Cooling air for a diesel passes through two openings in the robot's rear door. Each opening needs a screen that lets the air through and keeps debris off the cooler.

- Opening: 580 × 300 mm, corners of 20 mm radius, in a 3 mm steel sheet.
- The screen sits on the back of the sheet and may be welded there.
- The two openings lie one above the other with 30 mm of sheet between them.
- At least 45% of the opening must stay free.
- No ball of 30 mm may pass.
- Hose water, heat, and knocks from couplings and boots.
- 60 a year.

Sixty screens do not pay for a punch, and woven mesh would need a frame of its own. I laser cut the pattern straight into 2 mm S235, which welds to the door without trouble and keeps a plain border all round.

The holes are squares standing on their corners, 33 mm from corner to corner and 23 mm across the flats, so a 30 mm ball stays out. Two grids of 44 mm pitch are set into each other, leaving webs of about 8 mm that run diagonally and brace one another. There are 163 holes of 545 mm², 0.089 m² in all, or 51% of the opening.

The plate is 610 × 328 mm. It laps the sheet by 15 mm at the sides and 14 mm above and below. With 14 mm instead of 15, two screens fit on the 30 mm bar and leave 2 mm between them.

CAD program (FreeCAD, mm):

```python
"""Door grille."""

import math
import FreeCAD as App
import Part
from FreeCAD import Vector

GRILLE_X, GRILLE_Z, GRILLE_T, GRILLE_LAP, MESH_PITCH, MESH_HOLE = (-235, 345), [(425, 725), (755, 1055)], 2, 15, 44, 33


def polar(r, angle, origin=(0, 0)):
    return (origin[0] + r * math.cos(math.radians(angle)), origin[1] + r * math.sin(math.radians(angle)))


def on_circle(r, count, start=0, origin=(0, 0)):
    return [polar(r, start + 360 * k / count, origin) for k in range(count)]


w, h = GRILLE_X[1] - GRILLE_X[0], GRILLE_Z[0][1] - GRILLE_Z[0][0]
across, up = int(w // MESH_PITCH), int(h // MESH_PITCH) + 1
corners = [Vector(x, y, 0) for x, y in on_circle(MESH_HOLE / 2, 4)]
diamond = Part.Face(Part.makePolygon(corners + corners[:1])).extrude(Vector(0, 0, GRILLE_T))
places = [((i - (across - 1 - odd) / 2) * MESH_PITCH, (j - (up - 1 - odd) / 2) * MESH_PITCH) for odd in (0, 1) for i in range(across - odd) for j in range(up - odd)]

length, width = w + 2 * GRILLE_LAP, h + 2 * GRILLE_LAP - 2
grille = Part.makeBox(length, width, GRILLE_T, Vector(-length / 2, -width / 2, 0))
grille = grille.makeFillet(10, [e for e in grille.Edges if abs(e.Length - GRILLE_T) < 1e-6])
grille = grille.cut(Part.makeCompound([diamond.translated(Vector(x, y, 0)) for x, y in places]))

result = grille
Part.show(result)
```
